This piece turns on a robot arm's foot and carries its shoulder. Origin: the turning axis at the stand's top; x right, y forward, z up.

At z = 166 a reducer bolts on from below: 136 mm spigot, 16 M6 on a 148 mm circle. Its 130 mm square servo stands upright on a face at z = 222: 110 mm pilot, four M8 on 145 mm. The shoulder axis runs along x at y = 150, z = 450. There an equal reducer sits at x = 56, facing right, and its servo at x = 0, facing left.

The foot's rim, 294 to 310 mm across, reaches z = 170. Cables rise round the axis and leave by an M36 gland at (174, -15, 225). Screwed covers shut the wiring room at x = -182 and x = 200.

An M20 stop screw hangs from this piece at y = 212 and meets the foot's stop with 4.9 kN. On faces at z = 362 stand a post that stops the lower arm at 95° back, also with 6.3 kN (two M8 at x = 93 and 111, y = 17), and a shipping bracket (two M10 at x = -127 and 101, y = -46).

Each drive peaks at 1,029 N m. At 160° forward of upright the lower arm strikes at x = 93, 163 mm from the shoulder axis, with 6.3 kN. Expect paint mist and washing. Keep it light. We build 1,000 a year.

Low mass and a closed wiring room point to A356, sand cast upright with cores; at this volume a large die wouldn't pay.

The shoulder is a 184 mm disc on a neck that is solid above z = 314. The neck is at least 43 mm thick and 100 deep, so 1,029 N m bends it with less than 15 MPa.

The disc reaches back to y = 58, over the upright motor's flange, so no boring tool can come down there. That motor's seat is bored and back-faced from below, through a 112 mm bore that a separate seal carrier then fills.

A groove turned 12.7 mm wide and 5.5 deep runs over the foot's rim. Nearly all round, its inner side is open to the cables' room, so only its outer wall overlaps the rim, by 4 mm. That sheds running water, but mist or a washing jet can pass the 1.5 mm gap above the rim and reach the cables, so the need isn't met. LIP_R must come down from 146 to 140: this leaves an inner wall 4.65 mm thick, 2.35 mm clear of the rim, that turns spray down inside the foot, and adds some 0.16 kg. A washing trial must then show whether that is enough. The motor stands in a well that is shut off from the wiring: its leads pass a gland on a raised boss, and an 8 mm hole drains the well outside.

The forward stop is a strut in line with the blow, so it is pressed and hardly bent.

The model, in build123d:

```python
"""Turret."""

import math
from collections import namedtuple
from functools import cache
from build123d import *

SHOULDER_Y, SHOULDER_Z = 150, 450
SHOULDER = Pos(0, SHOULDER_Y, SHOULDER_Z)
DRAFT = 1.5
NOTCH_W = 4.76  # two notches across each joint line up on a key when the axis stands at zero
PITCH = {3: 0.5, 4: 0.7, 5: 0.8, 6: 1, 8: 1.25, 10: 1.5, 20: 2.5}
MIDDLE = [(0, 0)]
CUT = Mode.SUBTRACT


def xy(z, x=0, y=0):
    return Plane((x, y, z), (1, 0, 0), (0, 0, 1))


def yz(x, y=0, z=0):
    return Plane((x, y, z), (0, 1, 0), (1, 0, 0))


def xz(y, x=0, z=0):
    """Looks to the rear."""
    return Plane((x, y, z), (1, 0, 0), (0, -1, 0))


def polar(radius, angle):
    return radius * math.cos(math.radians(angle)), radius * math.sin(math.radians(angle))


def ring(circle, count, first=0):
    return [polar(circle / 2, first + 360 * k / count) for k in range(count)]


def grid(us, vs):
    return [(u, v) for u in us for v in vs]


def oblong(u0, u1, v0, v1, radius=0):
    return [(u0, v0, radius), (u1, v0, radius), (u1, v1, radius), (u0, v1, radius)]


def outline(corners):
    """A sketch through corners (u, v) or (u, v, radius)."""
    if not isinstance(corners, list):
        return corners
    points = [c[:2] for c in corners]
    turn = sum(a[0] * b[1] - b[0] * a[1] for a, b in zip(points, points[1:] + points[:1]))
    with BuildSketch() as sketch:
        Polygon(*points[::1 if turn > 0 else -1], align=None)
        for u, v, radius in (c for c in corners if len(c) > 2 and c[2]):
            fillet(sketch.vertices().sort_by_distance((u, v, 0))[0], radius)
    return sketch.sketch


def stadium(u0, u1, width):
    with BuildSketch() as sketch:
        with Locations(((u0 + u1) / 2, 0)):
            SlotCenterToCenter(u1 - u0, width)
    return sketch.sketch


def prism(plane, corners, height, draft=0, edge=0, mode=Mode.ADD):
    """Extrudes an outline from a plane, with draft and a rounded far edge."""
    way = plane.z_dir * math.copysign(1, height)
    face = plane * outline(corners).face()
    with BuildPart() as body:
        extrude(face if face.normal_at().dot(way) > 0 else -face, abs(height), taper=draft)
        if edge:
            fillet(body.faces().sort_by(Axis(plane.origin, way))[-1].edges(), edge)
    add(body.part, mode=mode)


def turned(profile, plane=Plane.XY, mode=Mode.ADD, arc=360):
    """Revolves corners (radius, height) about a plane's normal."""
    section = Plane(plane.origin, plane.x_dir, -plane.y_dir) * outline(profile).face()
    revolve(section, Axis(plane.origin, plane.z_dir), arc, mode=mode)


def rounds(plane, spots, d, height, mode=Mode.ADD):
    """Round bosses or holes, from a plane along its normal."""
    with BuildSketch(plane) as sketch:
        with Locations(*spots):
            Circle(d / 2)
    extrude(sketch.sketch, height, dir=plane.z_dir, mode=mode)


def flowing(rows, count):
    """Rows at even steps of their first size, on curves through the given rows that never overshoot."""
    rates = [[(v - u) / (b[0] - a[0]) for u, v in zip(a, b)] for a, b in zip(rows, rows[1:])]
    inner = [[2 * p * q / (p + q) if p * q > 0 else 0 for p, q in zip(a, b)] for a, b in zip(rates, rates[1:])]
    slopes, out = [rates[0], *inner, rates[-1]], []
    for i in range(count):
        s = rows[0][0] + (rows[-1][0] - rows[0][0]) * i / (count - 1)
        k = max(j for j in range(len(rows) - 1) if rows[j][0] <= s)
        h = rows[k + 1][0] - rows[k][0]
        t = (s - rows[k][0]) / h
        out.append([(1 - t) ** 2 * ((1 + 2 * t) * a + t * h * p) + t * t * ((3 - 2 * t) * b + (t - 1) * h * q)
                    for a, b, p, q in zip(rows[k], rows[k + 1], slopes[k], slopes[k + 1])])
    return out


def lofted(sections, mode=Mode.ADD):
    """A smooth body through level sections (z, corners)."""
    loft([xy(z) * outline(corners).face() for z, corners in sections], mode=mode)


Feature = namedtuple("Feature", "kind points way d depth pitch lead")


def feature(kind, plane, spots, d, depth, side=1, pitch=0, lead=0):
    return Feature(kind, [plane.from_local_coords((u, v, 0)) for u, v in spots], plane.z_dir * side, d, depth, pitch, lead)


def seat(plane, d, depth, side=1, lead=0.8):
    """An H7 bore with a lead-in."""
    return feature("seat", plane, MIDDLE, d, depth, side, lead=lead)


def recess(plane, d, depth, side=1):
    return feature("recess", plane, MIDDLE, d, depth, side)


def drilled(plane, spots, d, depth, side=1):
    return feature("drill", plane, spots, d, depth, side)


def notched(plane, angle, inner, outer, depth, side=1):
    """A radial zero notch; inner and outer are the radii of its two centres."""
    return feature("slot", plane, [polar(outer, angle), polar(inner, angle)], NOTCH_W, depth, side)


def tapped(plane, spots, size, depth, side=1, pitch=0, through=False):
    return feature("tap through" if through else "tap", plane, spots, size, depth, side, pitch or PITCH[size])


def cutter(f):
    """What one hole of a feature takes away, below z = 0."""
    r, floor = f.d / 2, -f.depth
    profile = [(0, 0), (r + f.lead, 0), (r, -f.lead)] if f.lead else [(0, 0), (r, 0)]
    profile += [(r, floor)]
    if f.kind == "tap":  # the tap drill runs on for three pitches
        core = r - f.pitch / 2
        profile += [(core, floor), (core, floor - 3 * f.pitch)]
        floor -= 3 * f.pitch + core * math.tan(math.radians(20))
    if f.kind == "ream":  # the drill runs on past the reamer
        profile += [(r - 0.1, floor), (r - 0.1, floor - 0.6)]
        floor -= 0.6 + (r - 0.1) * math.tan(math.radians(20))
    with BuildPart() as tool:
        turned(profile + [(0, floor)])
    return tool.part


def over(f, lift=0, frame=Location()):
    """The places of the screws of a feature, with their heads lift above it."""
    return [frame * Plane(p + f.way * lift, z_dir=f.way).location for p in f.points]


def machine(features):
    for f in features.values():
        if f.kind == "slot":
            start, end = f.points
            prism(Plane(start, end - start, f.way), stadium(0, (end - start).length, f.d), -f.depth, mode=CUT)
        else:
            tool = cutter(f)
            add([place * tool for place in over(f)], mode=CUT)


S_DRIVE, L_DRIVE = xy(222), yz(0, SHOULDER_Y, SHOULDER_Z)
S_CLOCK = 10
CASE_Z = 56
SEAL_Z = 20
GREASE_Z = 28
SPIGOT_L = 14
SEAL_D, PINION_WAY = 52, 42
MOTOR_PILOT = 110
MOTOR_CIRCLE = 145
Reducer = namedtuple("Reducer", "spigot flange flange_t circle screw body body_l carrier race face bolt group teeth pins gear_z")
RV42 = Reducer(136, 159, 24, 148, 6, 134, 42, 118, 108, 52, 10, [(48, -13), (48, 13), (30, 0)], 36, 40, 38)


def drive_seats(axis, plane, rv, clock=0):
    """The motor on one side of a wall; seal, grease room and reducer case on the other."""
    case = plane.offset(CASE_Z)
    return {
        f"{axis} motor pilot": seat(plane, MOTOR_PILOT, 6, -1),
        f"{axis} motor screws": tapped(plane, ring(MOTOR_CIRCLE, 4, 45 + clock), 8, 20, -1),
        f"{axis} case seat": seat(case, rv.spigot, SPIGOT_L + 1, lead=1),
        f"{axis} grease room": recess(case.offset(-SPIGOT_L - 1), rv.spigot - 12, CASE_Z - SPIGOT_L - 1 - GREASE_Z),
        f"{axis} seal seat": seat(plane.offset(GREASE_Z), SEAL_D, GREASE_Z - SEAL_Z),
        f"{axis} pinion way": recess(plane.offset(SEAL_Z), PINION_WAY, SEAL_Z - 5),
        f"{axis} case screws": tapped(case, ring(rv.circle, 16), rv.screw, 3 * rv.screw - 3)}


TRUNK_CLIP = 20
TURRET_CLIP = 18


def clip_eye(d):
    """The middle of a P-clip's loop, from its screw."""
    return Vector(-d / 2 - 8, 0, d / 2 + 2)


BASE_TOP = 170
STOP_R = 212
DOG_D = 20
DOG_LUG_T = 40
S_DOWN = Plane(S_DRIVE.origin, (0, -1, 0), (0, 0, -1))
LOOP_R = 120  # the cables roll round the turning axis at this radius


def centred(width, length, radius):
    return oblong(-width / 2, width / 2, -length / 2, length / 2, radius)


TURRET_Z = S_DRIVE.origin.Z - CASE_Z
RIM_R, RIM_T, TURRET_R, DECK_Z, BLOCK_Z, WALL = 186, 14, 178, 260, 314, 10
CHEEK_R, TAB_X, TAB_TOP, CEILING_Z, BOSS_R = 92, 36, 590, 208, 88
LIP_R, LIP_T, GROOVE_R, GROOVE_W, GROOVE_H = 146, 12, 151, 12.7, BASE_TOP + 1.5 - TURRET_Z
RIGHT_X, LEFT_X, SIDE_BOX_X = 200, -182, 133
STRAP_XS, POST_Y, POST_TOP = (-127, 101), -46, 362
CONDUIT_RISE, TROUGH_X, TROUGH_Z = 35, 146, 194
BOX_GLAND = Plane((174, -15, 225), (1, 0, 0), (0, *polar(1, CONDUIT_RISE)))
GLAND_FACE = [tuple(BOX_GLAND.from_local_coords((0, v)))[1:] for v in (44, -36)]
SIDE_BOX = [(-106, TURRET_Z), (11, TURRET_Z), GLAND_FACE[0], (*GLAND_FACE[1], 10), (2, 350, 6), (-15, 350, 8), (-103, 281, 10)]
SIDE_OPENING = [(-88, 184, 8), (-5, 184, 6), (-52, 252, 12), (-28, 318, 5), (-87, 273, 8)]
RIGHT_SPOTS = [(-95, 177), (-48, 176), (-95, 228), (-1, 178), (-93, 276), (-44, 256), (-55, 308), (-15, 337)]
NAME_PAD = Plane((168, -41, 329), (1, 0, 0), (0, *polar(1, 128)))  # takes the rating plate
LEFT_PAD = [(-72, TURRET_Z), (72, TURRET_Z), (69, 284, 10), (-69, 284, 10)]
LEFT_OPENING = oblong(-48, 48, 208, 266, 8)
LEFT_SPOTS = grid((-58, 58), (203, 271))
WELL = [(-108, 76, 14), (80, 76, 12), (80, -52, 20), (104, -76, 16), (52, -120, 60), (-52, -120, 60), (-108, -64, 50)]
COWL_REAR = 64
COWL = [(240, -150, 140, -66, 72, 156), (290, -146, 104, -58, 66, 170), (322, -110, 62, -38, 55, 186),
        (352, -24, 51, -6, 51, 204), (384, 7, 50, 7, 50, 222), (440, 8, 50, 8, 50, 238)]
ROOF_CLIP, WALL_CLIP = (Plane((*polar(LOOP_R - clip_eye(d).X, a), z), (*polar(1, a - turn), 0), (0, 0, -1))
                        for d, a, turn, z in ((TRUNK_CLIP, 245, 0, TURRET_Z), (TURRET_CLIP, 314, 18, 196)))
WELL_FLOOR = S_DRIVE.origin.Z - 3
WELL_GLAND, WELL_CLIP = xy(WELL_FLOOR + 6, 46, -96), Plane((-30, -80, WELL_FLOOR), (0, 1, 0), (0, 0, 1))
WELL_DRAIN = Plane((*polar(TURRET_R, 43), WELL_FLOOR), z_dir=(*polar(1, 43), -0.05))
L_RANGE, OVERRUN, PAD_X, PAD_RADIUS, PAD_FACE = (-90, 155), 5, 93, 163, 17
REAR_STOP, FORWARD_STOP = (Plane(SHOULDER * Rot(-limit - side * OVERRUN, 0, 0) * Pos(PAD_X, side * PAD_FACE, PAD_RADIUS) * Rot(90 * side, 0, 0))
                           for limit, side in zip(L_RANGE, (-1, 1)))
STOP_W, STOP_L, STRUT_L, STOP_POST_SPOTS = 62, 32, 115, grid((93, 111), (17,))
S_INLET, S_GREASE_WAY = xy(S_DRIVE.origin.Z, -77.5), Plane((-60, 0, 188), (0, 1, 0), (1, 0, -1))
BACK_FACE, CARRIER_D, CARRIER_Z = (170, 6), 112, 14
L_INLET = Plane(L_DRIVE.offset(34).from_local_coords(polar(CHEEK_R + 2, 34)), (1, 0, 0), (0, *polar(1, 34)))
TURRET_CUTS = {
    **drive_seats("S", S_DOWN, RV42, S_CLOCK),
    "S seal seat": seat(S_DOWN.offset(GREASE_Z), CARRIER_D, GREASE_Z - CARRIER_Z),
    "S motor pilot": seat(S_DOWN.offset(CARRIER_Z), MOTOR_PILOT, CARRIER_Z + 7, lead=0),
    "S motor face": recess(S_DOWN, *BACK_FACE),
    **drive_seats("L", L_DRIVE, RV42),
    "right cover screws": tapped(yz(RIGHT_X), RIGHT_SPOTS, 6, 11),
    "left cover screws": tapped(yz(LEFT_X), LEFT_SPOTS, 6, 11, -1),
    "strap bolts": tapped(xy(POST_TOP), grid(STRAP_XS, (POST_Y,)), 10, 22),
    "post screws": tapped(xy(POST_TOP), STOP_POST_SPOTS, 8, 20),
    "stop dog": tapped(xy(TURRET_Z), [(0, STOP_R)], DOG_D, DOG_LUG_T, -1, through=True),
    "S notch": notched(xy(TURRET_Z), 270, 178, RIM_R + 4, 4, -1),
    "L notch": notched(L_DRIVE.offset(CASE_Z), 0, CHEEK_R - 6, CHEEK_R + 4, 4),
    "roof clip screw": tapped(ROOF_CLIP, MIDDLE, 6, 12),
    "wall clip screw": tapped(WALL_CLIP, MIDDLE, 6, 12),
    "conduit gland": tapped(BOX_GLAND, MIDDLE, 36, 16, pitch=1.5, through=True),
    "well gland": tapped(WELL_GLAND.offset(CEILING_Z - WELL_GLAND.origin.Z), MIDDLE, 20, WELL_GLAND.origin.Z - CEILING_Z, -1, pitch=1.5, through=True),
    "well drain": drilled(WELL_DRAIN, MIDDLE, 8, 77),
    "well clip screw": tapped(WELL_CLIP, MIDDLE, 6, 12),
    "S grease inlet": tapped(S_INLET, MIDDLE, 6, 10),
    "S grease way": drilled(S_GREASE_WAY, MIDDLE, 5, 34),
    "L grease inlet": tapped(L_INLET, MIDDLE, 6, 8),
    "L grease way": drilled(L_INLET, MIDDLE, 5, 34)}


def cowl_section(z, left, right, front_left, front_right, front, wall=0):
    r = 13 - wall / 2
    return z, [(left + 2.5 * wall, COWL_REAR + 2.4 * wall, r), (right - 2 * wall, COWL_REAR + 2.4 * wall, r),
               (front_right - wall, front - wall, r), (front_left + wall, front - wall, r)]


def side_box():
    with BuildPart() as box:
        prism(yz(SIDE_BOX_X - 12), SIDE_BOX, RIGHT_X - SIDE_BOX_X + 12)
        split(bisect_by=Plane((SIDE_BOX_X, 0, 350), z_dir=(1, 0, -0.04)))
        prism(NAME_PAD, centred(60, 54, 3), 2)
    return box.part


def left_block():
    with BuildPart() as block:
        turned([(0, TURRET_Z + RIM_T), (TURRET_R - 3, TURRET_Z + RIM_T), (TURRET_R - 7, BLOCK_Z, 16), (0, BLOCK_Z)], Plane.XY)
        split(bisect_by=Plane((-34, 0, BLOCK_Z), z_dir=(-1, 0, -0.06)))
        split(bisect_by=Plane((0, 90, BLOCK_Z), z_dir=(0, -1, -1)))
    return block.part


@cache
def turret_skin():
    with BuildPart() as skin:
        rim = TURRET_Z + RIM_T
        turned([(0, TURRET_Z), (RIM_R, TURRET_Z), (RIM_R - 0.5, rim, 3), (TURRET_R, rim, 3), (TURRET_R - 2, DECK_Z - 4, 12), (124, DECK_Z + 14, 40), (0, DECK_Z + 14)])
        prism(xy(TURRET_Z), oblong(-30, 30, TURRET_R - 20, STOP_R + 24, 22), DOG_LUG_T, DRAFT, 2)  # stop lug
        add(left_block())
        prism(xz(RIM_R), [(TROUGH_X, TROUGH_Z, 6), (RIGHT_X, TROUGH_Z - 3), (RIGHT_X, BLOCK_Z), (TROUGH_X, BLOCK_Z)], RIM_R - GLAND_FACE[1][0], mode=CUT)  # clears the conduit
        add(side_box())
        prism(yz(LEFT_X), LEFT_PAD, 40)
        lofted([cowl_section(*row) for row in flowing(COWL, 11)])
        left, right = STRAP_XS
        lofted([(DECK_Z - 20, oblong(78, 139, -112, 70, 9)), (POST_TOP, oblong(right - 18, right + 21, POST_Y - 18, 30, 7))])
        lofted([(BLOCK_Z - 16, [(-150, -80, 20), (-100, -80, 20), (-100, 50, 20), (-168, 50, 20)]), (POST_TOP, oblong(left - 16, left + 16, POST_Y - 18, -8, 7))])
        prism(xy(WELL_FLOOR), WELL, 160, -DRAFT, mode=CUT)
        prism(xy(WELL_FLOOR).rotated((0, 0, -S_CLOCK)), oblong(-67, 67, -67, 67, 26), 3, 10)
        turned([(0, 0), (15, 0), (16, -10), (0, -10)], WELL_GLAND)
        prism(S_INLET, stadium(0, 14, 14), -4)
        turned([(0, 3), (CHEEK_R, 3, 9), (CHEEK_R, CASE_Z), (0, CASE_Z)], L_DRIVE)
        prism(L_DRIVE, oblong(-65, 65, -65, 65, 22), 4)
        rounds(L_INLET, MIDDLE, 14, -6)
        turned([(0, -6), (8, -6), (7.5, 4, 2), (0, 4)], xy(SHOULDER_Z + CHEEK_R, 16, SHOULDER_Y))  # boss beside the tab
        prism(xy(SHOULDER_Z + CHEEK_R - 8, TAB_X, SHOULDER_Y), oblong(-10, 10, -26, 26, 4), TAB_TOP - SHOULDER_Z - CHEEK_R + 8, DRAFT, 2)  # tab
        prism(FORWARD_STOP.offset(-STRUT_L), oblong(44 - PAD_X, STOP_W / 2, -STOP_L / 2, STOP_L / 2, 5), STRUT_L, edge=2)  # forward stop, a strut in line with the blow
    return skin.part


@cache
def turret_rooms():
    with BuildPart() as rooms:
        inside = TURRET_R - WALL - 2
        turned([(BOSS_R, TURRET_Z - 5), (LIP_R, TURRET_Z - 5), (LIP_R, TURRET_Z + LIP_T, 3), (inside, TURRET_Z + LIP_T, 4),
                (inside - 1, DECK_Z - WALL, 8), (137, DECK_Z - 2, 6), (137, CEILING_Z, 6), (BOSS_R, CEILING_Z, 6)])
        turned([(LIP_R + 4, TURRET_Z + 4), (TURRET_R, TURRET_Z + 4), (TURRET_R, DECK_Z), (125, DECK_Z), (125, CEILING_Z + 1)],
               Plane.XY.rotated((0, 0, -19)), CUT, 68)  # solid beside the conduit and round the drain
        prism(xy(CEILING_Z - 2), [(-122, -66, 10), (-122, 70, 6), (-142, 66, 6), (-160, 0, 120), (-140, -76, 120), (-100, -124, 120),
                                  (-48, -152, 6), (-48, -135, 4), (-60, -130, 20)], BLOCK_Z - WALL - CEILING_Z, edge=3)
        lofted([cowl_section(CEILING_Z - 2, *COWL[1][1:5], COWL[0][5], 14), cowl_section(COWL[2][0] - 8, *COWL[2][1:5], COWL[1][5] + 6, 14)])
        prism(yz(RIGHT_X + 5), SIDE_OPENING, SIDE_BOX_X + WALL - RIGHT_X - 5, edge=4)
        prism(yz(LEFT_X - 5), LEFT_OPENING, 45)
        prism(xy(CEILING_Z - 3), oblong(-102, -60, 96, 120, 6), 54, edge=3)  # joins the ring and the cowl without a feather edge
        for clip in (ROOF_CLIP, WALL_CLIP):
            prism(clip, oblong(-10, 40, -10, 10, 8), -96, mode=CUT)
        turned([(0, 0), (11, 0), (10, -22, 4), (0, -22)], WELL_CLIP, CUT)  # a boss keeps the clip's hole blind
    return rooms.part


with BuildPart() as turret:
    add(turret_skin())
    add(turret_rooms(), mode=CUT)
    turned(oblong(GROOVE_R - GROOVE_W / 2, GROOVE_R + GROOVE_W / 2, 0, GROOVE_H), xy(TURRET_Z), CUT)
    machine(TURRET_CUTS)

result = turret.part
```
